Eight of these small blocks join a shopping robot's top plate to the side walls of its shell, so design for 400 a year. The plate is ABS. Along each side it offers the block a flat flange, 16.5 mm wide, whose edge ends 0.5 mm short of the wall's inner face. An M3 screw comes in square through the 2.5 mm wall, 10 mm below the plate's underside, and reaches 5.5 mm past the wall's inner face. The flange's inner edge borders the basket's opening, so nothing may stand out beyond it.

When goods lean the basket forward, its guide rollers push the plate along the walls with 130 N, or 16 N a block. The plate comes off for service, so the thread must stand repeated use. Some damp gets in.

The block needs a good bonding face upward and a durable thread sideways. Printed solid in ABS, it bonds well to the ABS plate, and this simple shape needs no tool.

It is 24 long, 20 high and 15 deep. With its outer face against the wall, the 15 mm end 2 mm short of the opening's edge. The hole in the middle of the 24 x 20 face lies 10 below the plate, where the screw comes in. It is 4 mm wide for an M3 brass insert, 5 long, since a thread cut in plastic would wear. It runs right through, so displaced plastic and the screw's tip have room.

About 22 x 14.5 mm of flat top are bonded: 16 N / 320 mm² = 0.05 MPa. The block is printed standing on its 24 x 20 face, so the hole is upright and comes out round.

CAD program (CadQuery, mm):

```python
"""Deck mount, drawn as printed: in use its z runs level to the wall, and its y stands square to the plate."""

import cadquery as cq

MOUNT = (15, 24, 20)
DECK_INSERT = (4, 5)

result = (
    cq.Workplane("XY")
    .box(MOUNT[1], MOUNT[2], MOUNT[0], centered=(True, True, False))
    .edges("|Z")
    .fillet(1)
    .faces(">Z")
    .workplane(origin=(0, 0, MOUNT[0]))
    .hole(DECK_INSERT[0])  # for an M3 heat-set insert
)
```
